Design the keys for a drinks machine's front panel. Seven switches sit on a board behind a plastic panel 3 mm thick, in a recess 183 × 95 mm at its floor and 5 mm deep. Datum: the panel's reference centre, z from the recess floor; the recess is centred at (0, -24).

Switch tops are at z = -7 and travel 0.5 mm. Four choose the ice portion, at x = ±20 and ±60, y = -45, and are pressed hundreds of times a day with wet hands. Three for settings are at x = -62, -26 and -2, y = -1. The panel has an 8 mm hole over each. A light bar shows through a 28 × 8 mm window at (46, -1), and a lamp through a hole at (72, -1). Six 4 mm holes, at x = 0 and ±82, y = -63 and 15, are free for holding the keys.

Splashes must not run into the switch holes. 2,000 a year.

Separate keys would each leave a gap for syrup, so all seven are one silicone mat, 178 × 90 × 2.8 mm, that covers every hole. It is compression moulded, which needs only a simple tool at 2,000 a year.

Each key hangs in a web 0.8 mm thick and 2.5 mm wide. The two arrow keys stand 7 mm apart, which gives both a full web with a 2 mm land between; at 2 mm apart they would share one strip of web, and pressing one would drag at the other. The mat is hollowed 2 mm underneath, so a key can sink more than the switch's 0.5 mm. A 6 mm post reaches through the panel's 8 mm hole and ends 0.2 mm above its switch, so the key doesn't rest on it.

The portion keys are 30 × 32 mm, for wet and hurried fingers. Soft silicone of that size, 2 mm thick, would bend under a press near the edge and pass little on to the post, so each has a 1 mm stainless plate of 26 × 28 mm moulded in, primed so that the silicone bonds to it, with 0.5 mm of silicone above and below. The hollow's depth counts too, because when a stiff key's edge lands on the panel, the middle has sunk about half as far. With a 1.2 mm hollow that would be 0.6 mm of the 0.7 mm that the gap and the switch take; with 2 mm the middle can sink 1 mm. The setting keys are smaller, one round and two arrow-shaped, and all keys stand 1.2 mm proud. Raised fields mark the light bar and lamp; the silicone is pale so that light can come through.

Six pegs of 3.9 mm with tapered 5 mm heads snap through the panel, so the mat needs no glue to stay in place. They don't seal its edge, though: they stand about 80 mm apart, and their shanks are just as long as the panel is thick, so nothing pulls the mat down and syrup could creep behind it to the switch holes. Once the mat is snapped in, the 2.5 mm gap between its edge and the recess's wall is therefore filled all round with neutral-cure silicone sealant, which is cut through when the mat is replaced. None goes under the mat, where it would be squeezed into the portion keys' hollows, which begin 5.5 mm from the edge.

The model, in FreeCAD, is of the silicone alone, with room in it for the stainless plates:

```python
"""Keypad."""

import math

import FreeCAD as App
import Part
from FreeCAD import Vector

SIDES = (-1, 1)
WALL = 3
HOUSING_D = 78
PAD_Y, PAD_W, PAD_H, PAD_FLOOR, PAD = -24, 178, 90, HOUSING_D - 5, 2.8
HOLLOW = 2  # under the keys and their webs
SIZE_KEYS = [(x, -45) for x in (-60, -20, 20, 60)]
UPPER_ROW = -1
PROGRAM_KEY, ARROW_KEYS, BAR, LAMP = (-62, UPPER_ROW), [(-26, UPPER_ROW), (-2, UPPER_ROW)], (46, UPPER_ROW), (72, UPPER_ROW)
KEYS = [*SIZE_KEYS, PROGRAM_KEY, *ARROW_KEYS]
PEGS = [(x, PAD_Y + y) for x in (-82, 0, 82) for y in (-39, 39)]  # hold the keypad, whose edge is sealed with silicone
BOARD_TOP = HOUSING_D - 17
KEY_SWITCH_H = 5


def rounded_block(x, y, z, width, depth, height, radius, side=0):
    """Block centred on x, y with rounded upright edges, only those at one end in x if side is -1 or 1."""
    block = Part.makeBox(width, depth, height, Vector(x - width / 2, y - depth / 2, z))
    edges = [
        e
        for e in block.Edges
        if abs(e.tangentAt(e.FirstParameter).z) > 0.9 and side * (e.CenterOfMass.x - x) >= 0
    ]
    return block.makeFillet(radius, edges)


def tapered_posts(d, start, end, places, taper):
    """Round posts that narrow downwards from start to end."""
    height = start - end
    tip = d / 2 - height * math.tan(math.radians(taper))
    return [Part.makeCone(d / 2, tip, height, Vector(x, y, start), Vector(0, 0, -1)) for x, y in places]


def key_blocks(grow, height):
    keys = [rounded_block(x, y, 0, 30 + 2 * grow, 32 + 2 * grow, height, 3 + grow) for x, y in SIZE_KEYS]
    keys.append(Part.makeCylinder(8.5 + grow, height, Vector(*PROGRAM_KEY, 0)))
    for (x, y), side in zip(ARROW_KEYS, SIDES):
        h = 8.5 + grow
        # the flat end is nearer the post, to leave each arrow its own web
        keys.append(rounded_block(x + side * 1.25, y, 0, 19.5 + 2 * grow, 2 * h, height, h - 0.5, side))
    return keys


pad = rounded_block(0, PAD_Y, 0, PAD_W, PAD_H, PAD, 5)
pad = pad.multiFuse(key_blocks(0, PAD + 1.2)).cut(key_blocks(2.5, HOLLOW))
pad = pad.multiFuse(tapered_posts(6, HOLLOW, BOARD_TOP + KEY_SWITCH_H + 0.2 - PAD_FLOOR, KEYS, 2))

bar = rounded_block(*BAR, PAD, 27, 10, 1.2, 1)
lamp = Part.makeCylinder(5 / 2, 1.2, Vector(*LAMP, PAD))
pad = pad.multiFuse([bar, lamp])

pegs = [Part.makeCylinder(3.9 / 2, WALL, Vector(x, y, -WALL)) for x, y in PEGS]
pad = pad.multiFuse(pegs)
pad = pad.multiFuse(tapered_posts(5, -WALL, -WALL - 3, PEGS, 20)).removeSplitter()

# Room for the stainless plates that are moulded into the portion keys
plates = [rounded_block(x, y, HOLLOW + 0.5, 26, 28, 1, 1) for x, y in SIZE_KEYS]
pad = pad.cut(plates)

result = pad
Part.show(result)
```
